A drone's camera mount is locked by a ring that the user turns by hand. A bought spring plunger keeps the ring from working loose, and needs a holder; 200 a year.

Measure from the ring's vertical axis and from the underside of the 2.5 mm plate above. The ring is 45 across, with a 3.2 mm hole 6 below that underside. The plunger points at it radially. It has an M6 x 0.75 thread, 12 long including a 1 mm relief under the head, an 8 mm hexagon that seats on the holder's outer face, and a pin that reaches 3 beyond the thread. The plate has two 2.9 mm holes, 13 apart, 32.2 from the axis, and extends to 36.2.

Somebody who forces the locked ring may push the pin sideways with 40 N. The holder must leave the ring free to turn and the knob free to pull.

The plunger decides the position. With its seat 35.2 from the axis, the thread ends at 23.2, clear of the ring by 0.7, and the pin enters the ring's hole by 2.3.

A small block cut by laser from 6 mm 6061 plate does the job. Less the plunger's 1 mm relief, its thickness gives more than six turns of thread, and its inner face stays 6.7 from the ring.

The block is 19 wide and 11.5 high, with the plunger 6 below its top. Two M2.5 holes enter the top edge to a depth of 8.5. They stand 13 apart, which leaves 2.2 mm of metal between each and the plunger's thread.

A sideways push of 40 N acts 9.7 mm from the screws' line. That is 0.39 N m, or 30 N on each screw across their spacing, besides 20 N of direct shear. The lower corners are rounded to 3 mm, since hands work close by.

The part in CadQuery (millimetres):

```python
"""Catch block. Hangs under the plate and holds the plunger, whose axis is z.
The origin lies on that axis in the block's inner face, 29.2 from the ring's axis and 6 below the plate; z points away from the ring, y up."""

import cadquery as cq

BELLY_Z = 296
DAMPER_H = 16
HANGER_T, CRADLE_T = 3, 2.5
CRADLE_Z = BELLY_Z - HANGER_T - DAMPER_H
CATCH_Y = 35.2
CATCH_Z = 268.5
CATCH_T = 6
CATCH_D = 6
CATCH_SCREWS = [(x, CATCH_Y - CATCH_T / 2) for x in (-6.5, 6.5)]

CATCH_TOP, CATCH_DEPTH = CRADLE_Z - CRADLE_T - CATCH_Z, 8.5

holder = (
    cq.Workplane("XY", origin=(0, -5.5, 0))
    .box(2 * 9.5, CATCH_TOP + 5.5, CATCH_T, centered=(True, False, False))
    .edges("|Z and <Y")
    .fillet(3)
    .faces(">Z")
    .workplane(origin=(0, 0, 0))
    .hole(CATCH_D)
)

screw_holes = (
    cq.Workplane("XZ", origin=(0, CATCH_TOP, 0))
    .pushPoints([(x, CATCH_T / 2) for x, _ in CATCH_SCREWS])
    .circle(2.5 / 2)
    .extrude(CATCH_DEPTH)
)

result = holder.cut(screw_holes)
```
